In a robot joint's holding brake, a steel ring 2.5 mm thick lifts by 1.85 mm and has to catch a toothed wheel. Design what does the catching. It is fixed in a 5 mm hole in the ring, 26.5 mm from the shaft's axis in three larger joints and 19 mm in three smaller ones. The wheel is 1.5 mm thick, and its underside is 5.7 mm above the ring's underside while the brake is open; it must then turn freely. Below the ring there is room for 3.5 mm round the hole's axis and 3 mm downward. In the larger joints a slipping clutch limits the torque to 5 N m, which makes 189 N at 26.5 mm, after a blow of about 0.2 J; the smaller brakes slip at 0.7 N m, but have no clutch: their wheel is fixed to the motor shaft, so the whole rotor strikes, with about 0.85 J at full speed. Six joints in each of 800 robots a year make 4,800 pieces.

A short headed pin is enough, and at 4,800 a year it is cold headed from 5 mm wire in 23MnB4, with no chips.

The length follows from the two positions. The shank is 5.2 mm long, so its tip stays 0.5 mm under the wheel while the brake is open. When the ring lifts by 1.85 mm, the tip covers 1.35 mm of the wheel's 1.5 mm.

The shank is 5.03 mm thick for a press fit. The head, 6.5 mm across and 0.8 mm high, lies under the ring: it sets the depth and keeps the pin from creeping upward, and its 3.25 mm radius fits the room there. At 189 N, acting about 2 mm above the ring, bending stress is 378 / 12.3 = 31 MPa. The blow is the harder case and has to be tested, above all in the smaller joints. There a rotor of about 50 kg mm² at 317 rad/s has to carry along the resting ring and brake disc, about 26 kg mm². Together they count as 50 × 26 / 76 = 17 kg mm², and the blow is 0.5 × 0.000017 × 317² = 0.85 J, some four times that in the larger joints.

The model, in FreeCAD:

```python
"""Stop pin, drawn upside down: Z = 0 is the ring's underside, the shank points down and the head is on top."""

import FreeCAD as App
import Part
from FreeCAD import Vector
from math import hypot

PRESS = 0.03
SLIDING_RING_Z = 3
RATCHET_Z = 8.7
STOP_D, STOP_HEAD, STOP_CLEAR = 5, (6.5, 0.8), 0.5


def chamfered(corners):
    """(radius, z) points from (diameter, z) corners; a third number chamfers that corner."""
    points = []
    for before, (d, z, *size), after in zip(corners[-1:] + corners[:-1], corners, corners[1:] + corners[:1]):
        for other in (before, after) if size else ():
            share = size[0] / hypot((other[0] - d) / 2, other[1] - z)
            points.append((d / 2 + share * (other[0] - d) / 2, z + share * (other[1] - z)))
        if not size:
            points.append((d / 2, z))
    return points


def half_section(corners):
    points = [Vector(r, 0, z) for r, z in chamfered(corners)]
    return Part.Face(Part.makePolygon(points + points[:1]))


def stop_pin_section():
    (head_d, head), tip = STOP_HEAD, RATCHET_Z - STOP_CLEAR - SLIDING_RING_Z
    return [(0, -tip), (STOP_D + PRESS, -tip, 0.2), (STOP_D + PRESS, 0), (head_d, 0), (head_d, head, 0.2), (0, head)]


pin = half_section(stop_pin_section()).revolve(Vector(0, 0, 0), Vector(0, 0, 1), 360)

result = pin
Part.show(result)
```
